Keep the solder joints and wires of a micro servo's 7.4 V board off the aluminium floor beneath them, in 10,000 servos a year. The floor is a flat, round-ended recess 9.8 mm wide with its end centres 10.8 mm apart; the lowest wires pass 0.15 mm above it, and a foam pad that presses on the board will be stuck on top of this piece. The inside may reach about 95 °C.

Only 0.15 mm is free under the wires, which rules out a moulded tray. A polyester film of 0.1 mm, adhesive included, fits with 0.05 to spare, insulates 7.4 V many times over and stands the 95 °C.

It is self-adhesive, so it cannot creep up into the wires, and it gives the foam pad a clean face to stick to. A steel-rule die cuts it from the roll.

The outline follows the recess at 9.4 mm wide on the same 10.8 mm centres. That leaves 0.2 mm all round, so it can be laid in by hand without its edge climbing the wall, and the bare strip lies at the very edge of the floor.

The model, in OpenSCAD:

```openscad
// Insulator.

$fn = 96;

OUTPUT_X = 5.8;

function pitch_r(tooth_module, count) = tooth_module * count / 2;

MOTOR_PINION_PITCH_R = pitch_r(0.2, 9);
WHEEL_1_PITCH_R = pitch_r(0.2, 40);
PINION_3_PITCH_R = pitch_r(0.3, 10);
OUTPUT_WHEEL_PITCH_R = pitch_r(0.3, 32);
MIDDLE_X = OUTPUT_X - OUTPUT_WHEEL_PITCH_R - PINION_3_PITCH_R;
MOTOR_X = MIDDLE_X - WHEEL_1_PITCH_R - MOTOR_PINION_PITCH_R;
TRAY_PITCH = -2 * MOTOR_X;
FILM_W = 9.4;
FILM_T = 0.1;

module film() {
    linear_extrude(height = FILM_T)
        hull()
            for (x = [-TRAY_PITCH / 2, TRAY_PITCH / 2])
                translate([x, 0])
                    circle(d = FILM_W);
}

film();
```
